Design the link between the steering crank and one wheel's steering arm on a small driverless vehicle. Its two ball joints lie 154 mm apart and have male M8 shanks, one right-hand and one left-hand; each shank's tip is 42 mm from its ball's centre, the last 25 mm are threaded, and a 4 mm jam nut locks it. The fitter must be able to adjust the wheel's toe with the link in place, at a steering arm of 58 mm. With one wheel blocked, the servo can push or pull with 1.6 kN. The link works in spray, and 200 are needed a year.

With a right-hand thread at one end and a left-hand thread at the other, turning the rod moves both joints in or out together, and nothing needs unbolting. One turn changes the length by 2 x 1.25 = 2.5 mm, about 2.5 degrees at the 58 mm arm, so one flat of a hexagon is about 0.4 degrees. That settles the stock: hexagon bar of 13 mm across flats, which takes the jam nuts' own spanner and needs no turning.

Sawn to 95 mm, it holds 12.5 mm of each shank, one and a half diameters. The threads are 18 mm deep, so each joint can still go in by 5.5 mm. Round the thread 96 mm² of steel remain, and 1.6 kN makes 17 MPa there. Free-cutting steel taps cleanly, and zinc plating keeps the spray off.

The model, in CadQuery:

```python
"""Tie rod. Tapped right-hand at the top and left-hand at the bottom, so that turning it sets the toe."""

import math

import cadquery as cq

PITCH = {3: 0.5, 4: 0.7, 5: 0.8, 6: 1, 8: 1.25}  # ISO metric coarse
ROD_L, ROD_AF, ROD_THREAD = 95, 13, 18


def blind_thread(body, face, size, depth):
    """A tapped hole in the middle of a face, drilled three pitches deeper."""
    return (
        body.faces(face)
        .workplane(origin=(0, 0, 0))
        .hole(size, depth)
        .faces(face)
        .workplane(origin=(0, 0, 0))
        .hole(size - PITCH[size], depth + 3 * PITCH[size])
    )


rod = (
    cq.Workplane("XY")
    .polygon(6, ROD_AF / math.cos(math.pi / 6))
    .extrude(ROD_L / 2, both=True)
)
for end in (">Z", "<Z"):
    rod = blind_thread(rod, end, 8, ROD_THREAD)

result = rod
```
